This cover closes a servo's gearbox, carries its output bearing and mounts it. Datum: body centre, lower joint at z = 0.

- Frame: face at z = 3.8, opening 41 × 21 mm, four 4.4 mm holes on 48.5 × 10 mm.
- Output at x = -10.1: 6 mm shaft, bearing 13 × 3.5 mm from z = 9.5, then an O-ring of 0.8 mm cord. Side load on the bearing 360 N.
- Brass bushes, 5.04 mm across, at x = 0.9 and 9.9, reaching from z = 9.45 to 12.05. Their 0.4 mm flanges lie below the ceiling.
- Wheels to clear: 17.6 mm at the output up to z = 6.2, and 14.7 mm at x = 0.9 up to z = 9.2.
- Gear plate rim, 37.9 × 17.9 mm, top at z = 0.9, to be held down.
- 2 mm thread-forming screws from below at (±17.8, ±7.8), tips at z = 6.35. M1.6 screws from above at (-3.4, ±8.1), each with an O-ring of 0.4 mm cord under its head.
- Label, 11.4 × 15.8 mm.

Splash-proof; 50,000 a year.

One moulding in PA6-GF30 combines cover, bearing housing and mounting tabs. It parts at the tabs' underside, so the walls lean in both ways from there, where the body is 40.6 × 20.6 mm.

The tabs are 2.5 mm thick and 55.2 mm over all. A triangular rib on top, between the holes, stiffens each root and leaves the frame's side flat.

Moulded seats wouldn't hold the shaft and pin centres, so the seats are milled afterwards in one holding. The bearing's is 12.96 mm, a 0.04 mm press. Above it, a 7.25 mm gland squeezes the O-ring by about a fifth on the 6 mm shaft.

Posts at the six screws come down to z = 0.9 and hold the plate. The corner ones have 1.75 mm pilot holes for the thread-forming screws. Small pads inside the walls centre the cover on the plate's rim. Round the bush bosses the thick roof is cored out, with a web left along the middle. The label lies in a shallow recess on the sloping roof.

The part in CadQuery (millimetres):

```python
"""Top cover. The lower joint, z = 0 in the brief, is at z = 26.8 here."""

import math
import cadquery as cq

MIDDLE_TOP = 26.8
SHOULDER = 38.0
ROOF = 40.7
COLLAR_TOP = 41.6
DRAFT = 0.6
OUTPUT_X = -10.1
SCREW_X, SCREW_Y = 17.8, 7.8
TOP_SCREW_X, TOP_SCREW_Y = -3.4, 8.1
CORNERS = [(sx * SCREW_X, sy * SCREW_Y) for sx in (-1, 1) for sy in (-1, 1)]
TOP_SCREWS = [(TOP_SCREW_X, sy * TOP_SCREW_Y) for sy in (1, -1)]
STAGES = {1: (0.3, 9, 50, 0.5), 2: (0.3, 11, 49, 0.4), 3: (0.3, 12, 48, 0.5), 4: (0.4, 12, 43, 0.5)}
CENTRES = {k: m * (small + large) / 2 for k, (m, small, large, _) in STAGES.items()}
WHEEL_D = {k: m * (large + 2 - 2 * shift) for k, (m, _, large, shift) in STAGES.items()}
CENTRE_X = OUTPUT_X + CENTRES[4]
SECOND_X = CENTRE_X + CENTRES[3]
PINION_Z = {1: 24.7, 2: 31.4, 3: 28.0}
PINION_LENGTH = {1: 3.3, 2: 4.7, 3: 8.1}
MOULDED_LEAD_IN = 0.3
INSIDE_R = 0.35
END_FLOAT = 0.15
BUSH_SEAT = 5.0
BUSH_LENGTH = 2.6
FLANGE_T = 0.4
BUSH_END_ROOM = 0.15
UPPER_BUSH_Z = PINION_Z[3] + PINION_LENGTH[3] + END_FLOAT
BUSH_SEAT_TOP = UPPER_BUSH_Z + BUSH_LENGTH + BUSH_END_ROOM
OUTPUT_Z = PINION_Z[3]
OUTPUT_FACE = 5.0
UPPER_BEARING, UPPER_BEARING_Z = (6, 13, 3.5), 36.3  # 618/6, static rating 440 N
UPPER_SEAT_TOP = UPPER_BEARING_Z + UPPER_BEARING[2]
COVER_SEAT_PRESS = 0.04
COVER_SEAT_D = UPPER_BEARING[1] - COVER_SEAT_PRESS
TOP_L, TOP_W, TOP_R, TOP_DRAFT = 40.6, 20.6, 1.3, 1.0
TAB_Z, TAB_T, TAB_SPAN, TAB_W, TAB_R, TAB_DRAFT = 30.6, 2.5, 55.2, 19.0, 0.9, 3
TAB_HOLE_D, TAB_PITCH_X, TAB_PITCH_Y = 4.4, 48.5, 10.0  # standard servo mounting pattern
RIB_LENGTH, RIB_H, RIB_T, RIB_R = 4.5, 2.1, 1.2, 0.4
FOOT_BLEND, TAB_BLEND, NOTCH_BLEND = 0.35, 0.4, 0.5
PLATEAU_FOOT = (-18.9, 18.8, 19.1, 1.6)  # from x, to x, width, corner radius
PLATEAU_CREST = (-18.5, 17.0, 17.9, 1.4)
SLOPE_X, SLOPE, EDGE_R = 3.5, 3.5, 0.35
COLLAR_FOOT_D, COLLAR_TOP_D, COLLAR_R, SHAFT_HOLE_D = 11.2, 9.6, 1.0, 6.2
LABEL_L = 11.4
LABEL_W = 15.8
LABEL_R = 1.2
LABEL_AT = 7.0
LABEL_RECESS = 0.15
NOTCH_D, HEAD_WELL_D, TOP_SCREW_SEAT, TOP_SCREW_HOLE = 3.9, 3.4, 37.6, 1.8
CEILING, CORING_TOP, PILLAR_D, CORNER_BOSS_D = UPPER_BUSH_Z + FLANGE_T, 38.7, 4.4, 4.2
CORING_X, CORING_W, BUSH_BOSS_D, WEB_T = (-0.5, 16.0), 14.8, 8.0, 1.2
TOP_GLAND_D = 2.6
PILOT_HOLE_D, PILOT_HOLE_TOP = 1.75, 34.2
GLAND_D, GLAND_TOP, RING_RELIEF_D, RING_RELIEF_DEPTH = 7.25, 40.85, 10.6, 0.15
GEAR_ROOM = 0.2
PAD_H, SIDE_PAD_L, SIDE_PAD_X, END_PAD_L, END_PAD_Y = 0.09, 4.0, 14.0, 3.0, 4.5
SEAT_L = 38.0
SEAT_W = 18.0
SEAT_R = 1.3
RIM_TOP = 27.7
HEAD_GLAND_DEPTH = 0.32


def lean(height, angle=DRAFT):
    """What a drafted wall gains or loses over a height."""
    return height * math.tan(math.radians(angle))


def level(z, x=0, y=0):
    return cq.Workplane("XY", origin=(x, y, z))


def rounded(length, width, radius):
    return cq.Sketch().rect(length, width).vertices().fillet(radius)


def tapered(base, length, width, radius, height, angle):
    """A rounded rectangle raised (or sunk) by height; its walls lean in by angle, or out if that is negative."""
    inset = lean(abs(height), angle)
    end = rounded(length - 2 * inset, width - 2 * inset, radius - inset)
    return base.placeSketch(
        rounded(length, width, radius), end.moved(cq.Location((0, 0, height)))
    ).loft(ruled=True)


def cones(low_r, high_r, z, height, places):
    cone = cq.Solid.makeCone(low_r, high_r, height)
    return cq.Workplane(
        obj=cq.Compound.makeCompound([cone.moved(cq.Location((x, y, z))) for x, y in places])
    )


def roof_slope():
    """The falling part of the roof, which carries the label."""
    return cq.Plane(origin=(SLOPE_X, 0, ROOF), xDir=(1, 0, -lean(1, SLOPE)), normal=(lean(1, SLOPE), 0, 1))


def coring_outline(inset):
    """One side of the coring, beside the web and round the bush bosses."""
    x0, x1 = CORING_X
    y0, y1 = WEB_T / 2, CORING_W / 2
    return (
        cq.Sketch()
        .push([((x0 + x1) / 2, (y0 + y1) / 2)])
        .rect(x1 - x0 - 2 * inset, y1 - y0 - 2 * inset)
        .reset()
        .push([(CENTRE_X, 0), (SECOND_X, 0)])
        .circle(BUSH_BOSS_D / 2 + inset, mode="s")
        .reset()
        .vertices()
        .fillet(0.6 - inset)
    )


def gear_room():
    # The hollow of the top cover
    height = CEILING - RIM_TOP
    wheel_r = WHEEL_D[3] / 2 + GEAR_ROOM
    posts = (
        cones(CORNER_BOSS_D / 2, CORNER_BOSS_D / 2 + lean(height), RIM_TOP, height, CORNERS)
        .union(cones(PILLAR_D / 2, PILLAR_D / 2 + lean(height), RIM_TOP, height, TOP_SCREWS))
        .cut(cones(wheel_r + lean(height), wheel_r, RIM_TOP, height, [(CENTRE_X, 0)]))
    )
    coring_h = CORING_TOP - CEILING
    coring = (
        level(CEILING)
        .placeSketch(
            coring_outline(0),
            coring_outline(lean(coring_h)).moved(cq.Location((0, 0, coring_h))),
        )
        .loft(ruled=True)
        .mirror("XZ", union=True)
    )

    depth = CEILING - MIDDLE_TOP
    room = (
        tapered(level(MIDDLE_TOP), SEAT_L, SEAT_W, SEAT_R, depth, DRAFT)
        .faces(">Z").edges().fillet(INSIDE_R)
        .cut(posts)
    )
    # Pads that take the gear plate's rim without play
    for s, t in ((1, 1), (1, -1), (-1, 1), (-1, -1)):
        side = level(MIDDLE_TOP, s * SIDE_PAD_X, t * (SEAT_W / 2 + 0.5 - PAD_H))
        end = level(MIDDLE_TOP, s * (SEAT_L / 2 + 0.5 - PAD_H), t * END_PAD_Y)
        room = room.cut(tapered(side, SIDE_PAD_L, 1, 0.3, depth, -DRAFT))
        room = room.cut(tapered(end, 1, END_PAD_L, 0.3, depth, -DRAFT))
    room = room.union(coring)
    # The output wheel takes a little out of the posts and walls round it
    mouth_r = WHEEL_D[4] / 2 + GEAR_ROOM + lean(OUTPUT_Z + OUTPUT_FACE - MIDDLE_TOP)
    return room.union(cones(mouth_r, mouth_r - lean(depth), MIDDLE_TOP, depth, [(OUTPUT_X, 0)]))


def make_plateau():
    sections = [
        rounded(x1 - x0, width, radius).moved(cq.Location(((x0 + x1) / 2, 0, z)))
        for (x0, x1, width, radius), z in ((PLATEAU_FOOT, SHOULDER), (PLATEAU_CREST, ROOF))
    ]
    plateau = (
        cq.Workplane("XY")
        .placeSketch(*sections)
        .loft(ruled=True)
        .cut(cq.Workplane(roof_slope()).box(100, 100, 10, centered=(True, True, False)))
    )
    # Notches of the top screws, blended into the flanks
    height = ROOF - SHOULDER
    plateau = plateau.cut(
        cones(NOTCH_D / 2, NOTCH_D / 2 + lean(height, 3), SHOULDER, height, TOP_SCREWS)
    )
    plateau = (
        plateau.edges()
        .filter(
            lambda e: e.BoundingBox().zlen > 1
            and abs(e.Center().x - TOP_SCREW_X) < NOTCH_D
            and abs(e.Center().y) > TOP_SCREW_Y + 0.5
        )
        .fillet(NOTCH_BLEND)
    )
    return (
        plateau.edges()
        .filter(lambda e: e.BoundingBox().zmin > SHOULDER + 1 and abs(e.Center().x - SLOPE_X) >= 0.01)
        .fillet(EDGE_R)
    )


def make_top_cover():
    plateau = make_plateau()

    skirt_r = COLLAR_FOOT_D / 2 + 0.8
    collar_section = (
        cq.Sketch()
        .polygon([
            (0, ROOF - 0.5),
            (skirt_r, ROOF - 0.5),
            (skirt_r, ROOF),
            (COLLAR_FOOT_D / 2, ROOF),
            (COLLAR_TOP_D / 2, COLLAR_TOP),
            (0, COLLAR_TOP),
            (0, ROOF - 0.5),
        ])
        .vertices(cq.selectors.BoxSelector(
            (COLLAR_TOP_D / 2 - 0.1, ROOF - 0.1, -1), (COLLAR_FOOT_D / 2 + 0.1, COLLAR_TOP + 0.1, 1)
        ))
        .fillet(COLLAR_R)
    )
    collar = (
        cq.Workplane("XZ", origin=(OUTPUT_X, 0, 0))
        .placeSketch(collar_section)
        .revolve(360, (0, 0, 0), (0, 1, 0))
    )

    # The ribs reach a little into the tabs and the walls
    tab_top = TAB_Z + TAB_T
    rib_foot = TOP_L / 2 + RIB_LENGTH * (1 + 0.1 / RIB_H)
    rib_crest = TOP_L / 2 - RIB_LENGTH * 0.2 / RIB_H
    ribs = (
        cq.Workplane("XZ")
        .polyline([
            (-rib_foot, tab_top - 0.1),
            (rib_foot, tab_top - 0.1),
            (rib_crest, tab_top + RIB_H + 0.2),
            (-rib_crest, tab_top + RIB_H + 0.2),
        ])
        .close()
        .extrude(RIB_T / 2, both=True)
        .edges("not(|X or |Y)")
        .fillet(RIB_R)
    )

    tab_holes = [(sx * TAB_PITCH_X / 2, sy * TAB_PITCH_Y / 2) for sx in (-1, 1) for sy in (-1, 1)]
    tabs = (
        tapered(level(TAB_Z), TAB_SPAN, TAB_W, TAB_R, TAB_T, TAB_DRAFT)
        .faces(">Z").edges().fillet(0.2)
        .cut(cones(TAB_HOLE_D / 2, TAB_HOLE_D / 2 + lean(TAB_T), TAB_Z, TAB_T, tab_holes))
    )

    cover = (
        tapered(level(TAB_Z), TOP_L, TOP_W, TOP_R, SHOULDER - TAB_Z, TOP_DRAFT)
        .faces(">Z").edges().fillet(0.25)
        .union(tapered(level(TAB_Z), TOP_L, TOP_W, TOP_R, MIDDLE_TOP - TAB_Z, DRAFT))
        .union(plateau)
    )
    # Blends at the foot of the plateau and at the roots of the tabs
    ledge = cover.faces("|Z").filter(lambda f: abs(f.Center().z - SHOULDER) < 0.01).val()
    cover = cover.newObject(ledge.innerWires()[0].Edges()).fillet(FOOT_BLEND)
    cover = cover.union(tabs)
    cover = (
        cover.edges("|Y")
        .filter(lambda e: abs(e.Center().z - tab_top) < 0.01 and abs(e.Center().x) < TOP_L / 2)
        .fillet(TAB_BLEND)
    )
    cover = cover.union(ribs).union(collar)

    slope = roof_slope()
    label_plane = cq.Plane(slope.toWorldCoords((LABEL_AT, 0, 0)), slope.xDir, slope.zDir)
    label = tapered(
        cq.Workplane(label_plane), LABEL_L + 0.3, LABEL_W + 0.3, LABEL_R + 0.15, -LABEL_RECESS, 2 * SLOPE
    )
    cover = cover.cut(label).cut(gear_room())

    # Wells and holes of the top screws
    hole_r, hole_h = (TOP_SCREW_HOLE + 0.1) / 2, TOP_SCREW_SEAT - RIM_TOP
    seat = level(TOP_SCREW_SEAT).pushPoints(TOP_SCREWS)
    cover = (
        cover
        .cut(seat.circle(HEAD_WELL_D / 2).extrude(SHOULDER + FOOT_BLEND - TOP_SCREW_SEAT))
        .cut(cones(hole_r, hole_r - lean(hole_h), RIM_TOP, hole_h, TOP_SCREWS))
        .cut(
            level(TOP_SCREW_SEAT - HEAD_GLAND_DEPTH)
            .pushPoints(TOP_SCREWS)
            .circle(TOP_GLAND_D / 2)
            .extrude(HEAD_GLAND_DEPTH)
        )
    )

    # Pilot holes of the case screws
    pilot_r, pilot_h = PILOT_HOLE_D / 2, PILOT_HOLE_TOP - RIM_TOP
    cover = (
        cover
        .cut(cones(pilot_r, pilot_r - lean(pilot_h), RIM_TOP, pilot_h, CORNERS))
        .cut(cones(pilot_r + 0.2, pilot_r - 0.1, RIM_TOP, 0.45, CORNERS))
    )

    # Bearing seat, O-ring gland and shaft hole
    cover = cover.cut(
        cones(COVER_SEAT_D / 2 + 0.2, COVER_SEAT_D / 2, CEILING, MOULDED_LEAD_IN, [(OUTPUT_X, 0)])
    )
    for diameter, top in (
        (COVER_SEAT_D, UPPER_SEAT_TOP),
        (RING_RELIEF_D, UPPER_SEAT_TOP + RING_RELIEF_DEPTH),
        (GLAND_D, GLAND_TOP),
        (SHAFT_HOLE_D, COLLAR_TOP),
    ):
        cover = cover.cut(level(CEILING, OUTPUT_X).circle(diameter / 2).extrude(top - CEILING))

    # Bush seats
    bushes = [(CENTRE_X, 0), (SECOND_X, 0)]
    return (
        cover
        .cut(cones(BUSH_SEAT / 2 + 0.2, BUSH_SEAT / 2, CEILING, MOULDED_LEAD_IN, bushes))
        .cut(level(CEILING).pushPoints(bushes).circle(BUSH_SEAT / 2).extrude(BUSH_SEAT_TOP - CEILING))
    )


result = make_top_cover()
```
